- What it does: hangs under each end of a rover's turret cradle and holds the steel pin on which the cradle rocks. Two a year.
- Datum: the pin's axis, fore and aft, midway across the cradle.
- Cradle: a 5 mm plywood plate, 72 mm wide, with its flat underside 6 mm above the axis.
- Pin: 5 mm ground steel, fixed in this part and turning in bearings on the hull.
- Pushrod, at the front end only: a 3 mm rod end passes through fore and aft, 28 mm to the side of the axis and level with it. It pushes or pulls up to 105 N, up and down.
- Travel: ±20°, between hull walls 208 mm apart.
- Weight and a leaning hand: up to 36 N at each pin.
- Indoors; painted surroundings.

With the axis 6 mm below the cradle, a 12 mm square bar puts the pin in its middle, so plain square beech needs only sawing to length and drilling. A bent steel bracket would give the pin 2 mm of grip; here it is glued into a 5.1 mm hole 12 mm long.

The bar is 68 mm long, just inside the cradle's width. The rod's hole is 3.2 mm, 28 mm out, with 4.4 mm of wood beyond it. Only the front end uses it, but drilling both bars alike keeps one set-up and lets either go anywhere.

Two 1.8 mm pilots, 28 mm apart, take wood screws down through the cradle. They stay 10.5 mm from the pin's hole. The rod's pull bends the bar beyond the nearer screw: 105 N × 14 mm over 245 mm³ is about 6 MPa.

CAD program (CadQuery, mm):

```python
"""Roll hanger."""

import cadquery as cq

M3_CLOSE = 3.2
WOOD_PILOT = 1.8
ROLL_SCREW_PITCH = 28  # between the wood screws from the cradle
PIVOT_SEAT = 5.1
HANGER_L, HANGER_T = 68, 12
CRANK = 28  # from the roll axis to the pushrod
SIDES = (1, -1)

hanger = (
    cq.Workplane("XZ")
    .rect(HANGER_L, HANGER_T)
    .circle(PIVOT_SEAT / 2)
    .moveTo(CRANK, 0)
    .circle(M3_CLOSE / 2)
    .extrude(HANGER_T / 2, both=True)
    .copyWorkplane(cq.Workplane("XY", origin=(0, 0, HANGER_T / 2)))
    .pushPoints([(s * ROLL_SCREW_PITCH / 2, 0) for s in SIDES])
    .hole(WOOD_PILOT)
)

result = hanger
```
